A robot's 38 kg battery stands on cross bars in the hull, and two of these parts hold it down. 80 a year.

- Battery: 440 wide, 160 high, flat on the bars' tops.
- Bars: 30 mm wide, with M6 threads 250 mm each side of the middle.
- Foam pads, 3 mm thick and 60 × 28, go between this part and the battery's top, centred 183 mm each side of the middle. They should be squeezed to 2 mm.
- Fore and aft the battery is held by other parts.
- Load: the robot drops off a kerb and the battery lifts with twice its weight, shared by both parts.
- It must come off from above, with the battery in place.

A hat-shaped strap does this in one piece: up one side, across the top and down the other, with a foot at each end of its bar. I laser it from 3 mm S235 and bend it four times. It is 30 wide, like the bars.

Its legs stand 443 apart inside, 1.5 mm off the battery on each side, so it drops over without force and still stops the battery sliding. The top's underside is 162 above the bars, which squeezes the foam to 2 mm.

Twice 38 kg is 745 N, or 186 N on each pad. The pads press 40 mm in from the legs: 186 × 40 = 7.4 N·m. The section has 30 × 3² / 6 = 45 mm³, so it bears 165 MPa against a yield of 235. A 2 mm strap would bear 370 and stay bent.

A 6.6 mm hole in each foot takes an M6 screw, reached from above.

CAD program (CadQuery, mm):

```python
"""Battery strap."""

import cadquery as cq

GASKET_GAP = 2
BAR_W = 30
BAR_X = (65, 250)
BATTERY = (440, 340, 160)  # charged in place, and changed with the deck lifted
STRAP_T = 3
BEND_R = 3  # inside radius
CLEAR = {2.5: 2.9, 3: 3.4, 4: 4.5, 5: 5.5, 6: 6.6, 8: 9, 10: 11}


x, z, t = BATTERY[0] / 2 + 3, BATTERY[2] + GASKET_GAP + STRAP_T / 2, STRAP_T / 2
end = BAR_X[1] + 14

strap = (
    cq.Workplane("XZ")
    .polyline([
        (-end, 0), (-x + t, 0), (-x + t, z - t), (x - t, z - t), (x - t, 0), (end, 0),
        (end, STRAP_T), (x + t, STRAP_T), (x + t, z + t), (-x - t, z + t), (-x - t, STRAP_T), (-end, STRAP_T),
    ])
    .close()
    .extrude(BAR_W / 2, both=True)
)

# insides of the bends, then their outsides
strap = (
    strap.edges("|Y")
    .filter(lambda e: abs(e.Center().x) < x + STRAP_T and t < e.Center().z < z)
    .fillet(BEND_R)
)
strap = (
    strap.edges("|Y")
    .filter(lambda e: abs(e.Center().x) < x + STRAP_T and not t < e.Center().z < z)
    .fillet(BEND_R + STRAP_T)
)

strap = (
    strap.copyWorkplane(cq.Workplane("XY", origin=(0, 0, STRAP_T)))
    .pushPoints([(-BAR_X[1], 0), (BAR_X[1], 0)])
    .hole(CLEAR[6])
)

result = strap
```
